Body of a fanless servo motor, carrying the stator between two end shields. Datum: front face, z rearward; up is 90°, counter-clockwise from behind.

- Length 155 mm, within a 100 mm square.
- Stator: 80.1 mm outside, z = 58 to 128, inserted from the rear. It must not turn at 12 N m and 100 °C. A yoke notch at 270° is 4.2 mm wide with its floor at radius 37.6.
- Shield spigots: 79.93 mm, 10 mm long in front, 6 mm behind, each with an O-ring 3 mm from the face.
- M4 shield screws on an 88 mm circle, reaching in 9 mm in front and 8.6 mm behind: front 60, 150, 240, 330°; rear 30, 150, 210, 330°. A 3 mm clocking pin at 300° at each end.
- M6 mounting screws go in from behind; their 10 mm heads lie at z = 0 to 6 on a 100 mm circle at 45, 135, 225, 315°.
- Sheds about 100 W in 40 °C air, with splashes.
- Earthed through its bare joint face with the rear shield, and passes the earth on to the front shield.
- 1,000 a year.

The section hardly changes along 155 mm, so I extrude it in 6063 and machine only the ends, the bore and the holes. Black paint helps it shed heat; both end faces, the bore and the threads stay bare, for the earth and the fits.

The bore is 80.0 mm, so the stator shrinks in with 0.1 mm of grip. At 180 °C the bore opens by 80 x 23e-6 x 160 = 0.29 mm, enough to slide it in. At 100 °C about 0.03 mm of grip remains, so two 3.98 mm holes in the underside take dowels that engage the notch. Between z = 11 and 58 the bore stays as extruded, 78.6 mm, and leaves a 0.7 mm shoulder that stops the stack.

Each corner has a flute of 6.4 mm radius, centred on the mounting screw. It clears the head by 1.4 mm and leaves a 3.6 mm wall. Beside the flutes, full-height ribs hold the M4 threads, 11 mm deep. Two grooves on each side, 5 wide and 2.6 deep, add cooling surface. Even so, the body alone misses the 100 W: at 100 °C in still air its 0.054 m² sheds about 0.054 x 14 x 60 = 45 W. The shields and the lid, another 0.026 m² at about 95 °C, shed 0.026 x 14 x 55 = 20 W. The last 35 W must go into the machine, so I ask its designer for a bare metal mounting face that cools as well as an aluminium plate of 300 x 300 x 12 mm in free air. At 75 °C such a plate's 0.18 m² sheds about 0.18 x 5.5 x 35 = 35 W, which leaves 25 K to drive the heat there through the front shield. That makes up the 100 W; on a small bracket or an insulating face the motor has to be derated.

The model, in FreeCAD:

```python
"""Housing."""

import FreeCAD as App
import Part
from FreeCAD import Vector
from math import cos, radians, sin, tan

FRAME = 88
FLANGE_T = 10
MOUNT_CIRCLE = 100
TIE_CIRCLE = 88
FRONT_TIE_ANGLES = (60, 150, 240, 330)
REAR_TIE_ANGLES = (30, 150, 210, 330)
EDGE, LEAD_IN = 0.3, 0.5
TAP_DRILL = {3: 2.5, 4: 3.3}
TAP_RUNOUT, DRILL_POINT = 2.5, 140
HOUSING_AT, HOUSING_L = FLANGE_T, 155
BORE_D, RAW_BORE_D, BORE_LEAD = 80, 78.6, 0.8
FLUTE_R, RIB_BEVEL, RIB_R = 6.4, (2.5, 5), 1.5
GROOVE_X, GROOVE_W, GROOVE_DEPTH, GROOVE_R = 14, 5, 2.6, 1.2
TIE_THREAD = 11
DOWEL_D, DOWEL_L, DOWEL_HOLE, DOWEL_STATIONS = 4, 6, 3.98, (88, 132)  # the stator slides in along two dowels in the underside
PIN_D = 3
PIN_SEAT = 6
PIN_ANGLE = 300
FRONT_SEAT_L = 11
STACK_AT = 68


def polar(radius, angle):
    return radius * cos(radians(angle)), radius * sin(radians(angle))


def on_circle(diameter, angles):
    return [polar(diameter / 2, a) for a in angles]


MOUNT_HOLES = on_circle(MOUNT_CIRCLE, range(45, 360, 90))
FRONT_TIES = on_circle(TIE_CIRCLE, FRONT_TIE_ANGLES)
REAR_TIES = on_circle(TIE_CIRCLE, REAR_TIE_ANGLES)
PIN_HOLE = polar(TIE_CIRCLE / 2, PIN_ANGLE)


def revolved(points):
    """A solid from a half section of (radius, z) corners, revolved about z."""
    section = Part.makePolygon([Vector(r, 0, z) for r, z in [*points, points[0]]])
    return Part.Face(section).revolve(Vector(0, 0, 0), Vector(0, 0, 1), 360)


def outline(corners):
    """A face of rounded corners (x, y, radius)."""
    points = [Vector(x, y, 0) for x, y, _ in corners]
    arcs = []
    for i, (_, _, radius) in enumerate(corners):
        corner = points[i]
        back = (points[i - 1] - corner).normalize()
        ahead = (points[(i + 1) % len(points)] - corner).normalize()
        half = back.getAngle(ahead) / 2
        reach = radius / tan(half)
        middle = corner + (back + ahead).normalize() * (radius / sin(half) - radius)
        arcs.append((corner + back * reach, middle, corner + ahead * reach))
    edges = []
    for i, (start, middle, end) in enumerate(arcs):
        edges.append(Part.LineSegment(arcs[i - 1][2], start).toShape())
        edges.append(Part.Arc(start, middle, end).toShape())
    return Part.Face(Part.Wire(edges))


def tapped_hole(d, depth, runout=TAP_RUNOUT):
    """The room of a blind tapped hole that runs along +z."""
    core, drilled = TAP_DRILL[d] / 2, depth + runout
    return revolved([(0, 0), (d / 2, 0), (d / 2, depth), (core, depth), (core, drilled),
                     (0, drilled + core / tan(radians(DRILL_POINT / 2)))])


def drilled_hole(d, depth):
    """The room of a blind drilled hole that runs along +z."""
    return revolved([(0, 0), (d / 2, 0), (d / 2, depth), (0, depth + d / 2 / tan(radians(DRILL_POINT / 2)))])


def spots(points, z, turned=False):
    return [App.Placement(Vector(x, y, z), App.Rotation(Vector(1, 0, 0), 180 if turned else 0)) for x, y in points]


def placed(shape, placements):
    return [shape.transformed(p.toMatrix()) for p in placements]


def housing_corners():
    """The extrusion's outline: on each side two cooling grooves and two screw ribs, then a flute."""
    h, wall = FRAME / 2, MOUNT_HOLES[0][0] - FLUTE_R
    near, far, floor = GROOVE_X - GROOVE_W / 2, GROOVE_X + GROOVE_W / 2, h - GROOVE_DEPTH
    eighth = [(h, near, GROOVE_R), (floor, near, GROOVE_R), (floor, far, GROOVE_R), (h, far, GROOVE_R),
              (h, wall - RIB_BEVEL[0], RIB_R), (h - RIB_BEVEL[1], wall, RIB_R)]
    quarter = [*eighth, (wall, wall, FLUTE_R), *[(y, x, r) for x, y, r in reversed(eighth)]]
    return [(x * c - y * s, x * s + y * c, r) for c, s in ((1, 0), (0, 1), (-1, 0), (0, -1)) for x, y, r in quarter]


seat, front = STACK_AT - HOUSING_AT, FRONT_SEAT_L
housing = outline(housing_corners()).extrude(Vector(0, 0, HOUSING_L))

# The stator stops on the shoulder that the extruded bore leaves
bore = revolved([(0, 0), (BORE_D / 2 + LEAD_IN, 0), (BORE_D / 2, BORE_LEAD), (BORE_D / 2, front), (RAW_BORE_D / 2, front),
                 (RAW_BORE_D / 2, seat), (BORE_D / 2, seat), (BORE_D / 2, HOUSING_L - BORE_LEAD),
                 (BORE_D / 2 + LEAD_IN, HOUSING_L), (0, HOUSING_L)])
housing = housing.cut(bore)

ties = placed(tapped_hole(4, TIE_THREAD), spots(FRONT_TIES, 0) + spots(REAR_TIES, HOUSING_L, turned=True))
pins = placed(drilled_hole(PIN_D, PIN_SEAT), spots([PIN_HOLE], 0) + spots([PIN_HOLE], HOUSING_L, turned=True))

# 90 degree countersinks, so they are as deep as they are wide
sink = DOWEL_D / 2 + EDGE
dowel_hole = revolved([(0, 0), (sink, 0), (DOWEL_HOLE / 2, sink - DOWEL_HOLE / 2), (DOWEL_HOLE / 2, DOWEL_L), (0, DOWEL_L)])
dowels = placed(dowel_hole, [App.Placement(Vector(0, -FRAME / 2, s - HOUSING_AT), App.Rotation(Vector(1, 0, 0), -90))
                             for s in DOWEL_STATIONS])

for hole in ties + pins + dowels:
    housing = housing.cut(hole)

result = housing
Part.show(result)
```
